On each side of a spraying drone, the liquid tank hangs from a front and a rear leg. This part joins them. Datum: midway between the two leg clamps, on the line of their M4 screws. "Up" is along the legs.

The clamps' facing sides are 112 mm apart. Each clamp's screw, which also pinches the leg, runs along the datum line and can hold up to 3 mm more.

The tank offers three M4 bosses with their faces in one plane, 9.1 mm inboard of the datum line: two at 52 mm up, 34 mm either side of the middle, and one at 92 mm up on the middle.

Tank, liquid, pump and batteries weigh 15.5 kg. In a hard landing, 5 g, assume one side takes it all: 760 N along the legs. Spray chemicals run over it. 400 a year, as light as possible.

Two screw directions at right angles suggest bent sheet: a flat web on the tank's bosses, and an ear at each end against a leg clamp.

Sheet is 2.5 mm, within the 3 mm that the clamp screw can hold. The inside bend radius is also 2.5 mm. 5052-H32 takes that bend, where 6061-T6 would risk cracking. It is laser-cut, bent, drilled through the ears and anodised.

The ears are 18 mm wide along the leg, the direction of the load. Each takes 380 N, about 8 mm from the web: 3 N m, or 22 MPa. Their outer faces are 112 mm apart and their 4.5 mm holes are 9.1 mm from the web's back.

The web narrows toward the single upper boss. A 40 × 40 mm window and a 26 mm hole take out its middle and leave bands that link the three bosses to the ears.

The bands beside the window set its width. Each ear's 3 N m goes on up its band and bends it across the 2.5 mm thickness. A 62 mm wide window would leave bands 16 mm wide: that is 180 MPa, and 5052-H32 may yield at 160 MPa. At 40 mm, the bands are 27 mm wide and bend at about 110 MPa, for 6 g more.

The part in build123d (millimetres):

```python
"""Tank rail. Sheet: the web lies on three of the tank's bosses, and an ear at each end on a leg clamp.

x runs from clamp to clamp, y up the legs, and z outward from the web's back, which is 9.1 mm inboard of the datum line."""

from build123d import *

CLEAR = {3: 3.4, 4: 4.5, 12: 12.2}
LEG_Y = 62
EAR_W = 12
PINCH_X = -18
RAIL_T, RAIL_X, RAIL_EAR, RAIL_SCREW_Y, RAIL_SCREW_ZS = 2.5, -24.6, 12, 34, (52, 92)
RAIL_SCREWS = [(-RAIL_SCREW_Y, RAIL_SCREW_ZS[0]), (RAIL_SCREW_Y, RAIL_SCREW_ZS[0]), (0, RAIL_SCREW_ZS[1])]
RAIL_HALF = LEG_Y - EAR_W / 2
RAIL_FLAT, RAIL_EAR_H = RAIL_HALF - 2 * RAIL_T, 2 * 9
RAIL_HOLE_Z = PINCH_X - RAIL_X + RAIL_T


def rail_web():
    with BuildSketch() as web:
        (low, high), ear = RAIL_SCREW_ZS, RAIL_EAR_H / 2
        half = [(RAIL_FLAT, -ear), (RAIL_FLAT, ear), (RAIL_SCREW_Y + 9, low + 4), (5, high + 8)]
        Polygon(*half, *[(-x, y) for x, y in half[::-1]], align=None)
        fillet([v for v in web.vertices() if v.Y > low], 6)
        with Locations((0, low / 2 - 2)):
            RectangleRounded(40, low - 12, 10, mode=Mode.SUBTRACT)  # leaves 27 mm at each side, which the ears' load bends
        with Locations((0, (low + high) / 2 - 3)):
            Circle(13, mode=Mode.SUBTRACT)
        with Locations(*RAIL_SCREWS):
            Circle(CLEAR[4] / 2, mode=Mode.SUBTRACT)
    return web.sketch


with BuildPart() as part:
    extrude(rail_web(), RAIL_T)
    with BuildSketch(Plane.XZ):
        with Locations((RAIL_FLAT, 2 * RAIL_T)):
            Circle(2 * RAIL_T)
            Circle(RAIL_T, mode=Mode.SUBTRACT)
            Rectangle(2 * RAIL_T, 2 * RAIL_T, align=(Align.MIN, Align.MAX), mode=Mode.INTERSECT)
        with Locations((RAIL_HALF, 2 * RAIL_T)):
            Rectangle(RAIL_T, RAIL_EAR - RAIL_T, align=(Align.MAX, Align.MIN))
        mirror(about=Plane.YZ)
    extrude(amount=RAIL_EAR_H / 2, both=True)
    with Locations((0, 0, RAIL_HOLE_Z)):
        Cylinder(CLEAR[4] / 2, 3 * RAIL_HALF, rotation=(0, 90, 0), mode=Mode.SUBTRACT)

result = part.part
```
